- Closes the back of a trombone's rotary valve, keeps its oil in and holds the rear bearing plate on its seat.
- Datum: the plate's outer face, 28.5 mm across.
- In front of the datum: the casing, 30 mm outside, threaded at 0.75 mm pitch from 1.5 to 5.5 mm.
- Behind the datum: a bearing boss on the plate, 9 mm across and 3 mm high, with the spindle's end flush in it. Nothing may press on either.
- The player takes the cap off to oil the valve, with bare and perhaps oily fingers and no tools.
- The end thrust from the valve is only a few newtons.
- One per valve, 150 a year.

Fingers have to turn it, so the cap is 33 mm across with 64 fine flutes, 0.25 mm deep. A plain 2 mm band of 32.4 mm at the mouth lies below the bottom of the flutes, so they run out there cleanly.

The floor is flat and bears on the plate. In its middle a hollow dome, 10 mm in bore and 3.5 mm deep, clears the boss by 0.5 mm all round and at the end, so that tightening the cap can't load the spindle. The dome also holds a little oil.

The skirt reaches 5.5 mm forward and uses all 4 mm of the casing's thread, about five turns. That is plenty for a few newtons and quick to undo. The floor and the end of the dome are 1.5 mm thick.

It is turned from C360 brass, which cuts a clean fine thread: the threaded side first, then the dome. The flutes are milled last.

The model, in CadQuery:

```python
"""Cap. Its floor, at z = 0, clamps the back plate."""

import cadquery as cq

CASING_D = 30
CASING_EDGE = 0.3
CAP_D = 33
CAP_LENGTH = 7
CAP_WALL = 1.5
CAP_END, CAP_BAND, CAP_FLUTES = 32.4, 2, 64  # fluted behind a plain band
DOME_D, DOME_HEIGHT, DOME_R, DOME_BORE = 14, 3.5, 2.5, 10
EDGE_R = 0.8  # round the outer back edge
FLUTE_D = 2.5
FLUTE_DEPTH = 0.25


def boss(d, z0, z1):
    return cq.Workplane("XY", origin=(0, 0, z0)).circle(d / 2).extrude(z1 - z0)


def flutes(d, count, z0, z1):
    flute = boss(FLUTE_D, z0, z1).val()
    return (
        cq.Workplane("XY")
        .polarArray((d + FLUTE_D) / 2 - FLUTE_DEPTH, 0, 360, count)
        .eachpoint(lambda loc: flute.moved(loc))
        .vals()
    )


mouth = CAP_LENGTH - CAP_WALL
end = boss(CAP_END, 0, mouth).faces(">Z").edges().chamfer(CASING_EDGE)
dome = (
    boss(DOME_D, -CAP_WALL - DOME_HEIGHT, -CAP_WALL)
    .faces("<Z")
    .edges()
    .fillet(DOME_R)
)
part = (
    boss(CAP_D, -CAP_WALL, mouth - CAP_BAND)
    .faces("<Z")
    .edges()
    .fillet(EDGE_R)
    .union(end)
    .union(dome)
    .cut(boss(CASING_D, 0, mouth))
    .cut(boss(DOME_BORE, -DOME_HEIGHT, 0))
)

# neighbouring flute cutters overlap, so they go in as separate tools
result = cq.Workplane(
    obj=part.val().cut(*flutes(CAP_D, CAP_FLUTES, -CAP_WALL, mouth))
)
```
